A classroom robot drives and steers by the grip of two tyres on dry, slightly dusty indoor floors. Design the tyre. The datum is the middle plane of the hub's seat.
- Hub seat: twelve lugs on a 35 mm diameter, 8.2 mm wide, with 0.8 mm chamfers at both ends. Outboard of the seat the hub has a rim 27 mm in diameter, which ends 5.9 mm from the datum; inboard, a ring of teeth stays just within that diameter.
- The floor lies 21.5 mm below the axle.
- The robot's deck edge is 11.1 mm inboard; outboard there is 16 mm of room.
- Load 1 N; drive torque up to 0.037 N m in both directions.
- Pupils fit it by hand, at any angle and either way round, without glue. It must stay centred on the seat.
- Yearly need: 4,000.

With no glue, the tyre must hold by its own stretch. I mould the seat at 34.2 mm for a 35 mm hub, a stretch of 2.3%. That should hold roughly 0.3 N m, well above the drive torque, but it needs a test. A ledge 1 mm high on each side of the 8.2 mm pocket centres the tyre at any angle.

Natural rubber grips dry floors and stretches over the lugs by hand. It is compression moulded in two tread halves that meet at the middle, round a loose mandrel; the cured tyre is stretched off the mandrel, so the undercut pocket costs no slides.

The tread is 43 mm in diameter to suit the axle height, with a 0.2 mm crown. At 18 mm wide it leaves 2.1 mm to the deck. Twenty S-shaped grooves, 1.7 mm deep, run out into both sidewalls. Each half draws off along the axis, and the rubber gives where the grooves curve. 2.7 mm of rubber remains under them.

The part in CadQuery (millimetres):

```python
"""Tyre."""

import cadquery as cq

RIM_D = 27
SEAT_D = 35
SEAT_W = 8.2
SEAT_Z = 5.9  # from the seat's middle, which is z = 0 here, to the end of the hub's rim
TYRE_D, TYRE_W, CROWN_DROP, SHOULDER_W = 43, 18, 0.2, 3.2
SIDEWALL_D, MOUTH_D, MOUTH_R = 38.4, 28.8, 0.5
GROOVES, GROOVE_W, GROOVE_FLOOR_D, GROOVE_RUNOUT = 20, 2.5, 39.6, 1.2
GROOVE_WAVE = [(0.6, 9.5), (1.8, 5.2), (1.3, 2.3)]  # sideways and along the axis, for half of the S
BEAD_W, BEAD_D = 0.6, 42  # the thin rib round the middle of the tread
SIDEWALL_T, LIP_T, LIP_W = 2.6, 3.6, 1
LEDGE_H = 1  # a ledge all round on each side of the hub's seat centres the tyre, at any angle
STRETCH = 0.8  # the tyre as moulded is this much smaller than its seat, and is driven by that grip

half, crown, floor, side, seat = TYRE_W / 2, TYRE_D / 2, GROOVE_FLOOR_D / 2, SIDEWALL_D / 2, (SEAT_D - STRETCH) / 2
wave = GROOVE_WAVE + [(0, 0)] + [(-u, -z) for u, z in GROOVE_WAVE[::-1]]

# Crowned tread with round shoulders
tread = cq.Edge.makeThreePointArc(
    cq.Vector(crown - CROWN_DROP, 0, SHOULDER_W - half),
    cq.Vector(crown, 0, 0),
    cq.Vector(crown - CROWN_DROP, 0, half - SHOULDER_W),
)
upper = cq.Edge.makeTangentArc(tread.endPoint(), tread.tangentAt(1), cq.Vector(side, 0, half))
lower = cq.Edge.makeTangentArc(tread.startPoint(), tread.tangentAt(0) * -1, cq.Vector(side, 0, -half))
sides = cq.Wire.makePolygon([cq.Vector(r, 0, z) for r, z in [(side, half), (0, half), (0, -half), (side, -half)]])
profile = cq.Wire.assembleEdges([tread, upper, *sides.Edges(), lower])
tyre = cq.Workplane("XZ").add(profile).toPending().revolve(360, (0, 0, 0), (0, 1, 0))

# S-shaped cross grooves, open into both sidewalls
left, right = [[(u + way * GROOVE_W / 2, z) for u, z in wave] for way in (-1, 1)]
edge = [(side - GROOVE_RUNOUT / 2, half + GROOVE_RUNOUT / 2), (floor, half - GROOVE_RUNOUT), (floor, BEAD_W / 2), (BEAD_D / 2, BEAD_W / 2)]
core = (
    cq.Workplane("XZ")
    .polyline([(0, edge[0][1]), *edge, *[(r, -z) for r, z in edge[::-1]], (0, -edge[0][1])])
    .close()
    .revolve(360, (0, 0, 0), (0, 1, 0))
)
groove = (
    cq.Workplane("YZ")
    .workplane(offset=side - GROOVE_W / 2)
    .spline(left)
    .lineTo(*right[-1])
    .spline(right[::-1])
    .close()
    .extrude(2 * GROOVE_W)
    .cut(core)
)
tyre = tyre.cut(
    cq.Compound.makeCompound(
        [groove.rotate((0, 0, 0), (0, 0, 1), i * 360 / GROOVES).val() for i in range(GROOVES)]
    )
)

# Flared mouths, and the hollow that takes the hub
inside = [(0, half), (MOUTH_D / 2, half), (RIM_D / 2, SEAT_Z), (RIM_D / 2, half - LIP_T), (RIM_D / 2 + LIP_W, half - LIP_T),
          (RIM_D / 2 + 2 * LIP_W, half - SIDEWALL_T), (seat - LEDGE_H, half - SIDEWALL_T), (seat - LEDGE_H, SEAT_W / 2), (seat, SEAT_W / 2 - LEDGE_H / 2)]
hollow = (
    cq.Workplane("XZ")
    .polyline([(r, -z) for r, z in inside] + inside[::-1])
    .close()
    .revolve(360, (0, 0, 0), (0, 1, 0))
)
tyre = tyre.cut(hollow)
tyre = tyre.faces("<Z or >Z").edges(cq.selectors.RadiusNthSelector(0)).fillet(MOUTH_R)

result = tyre
```
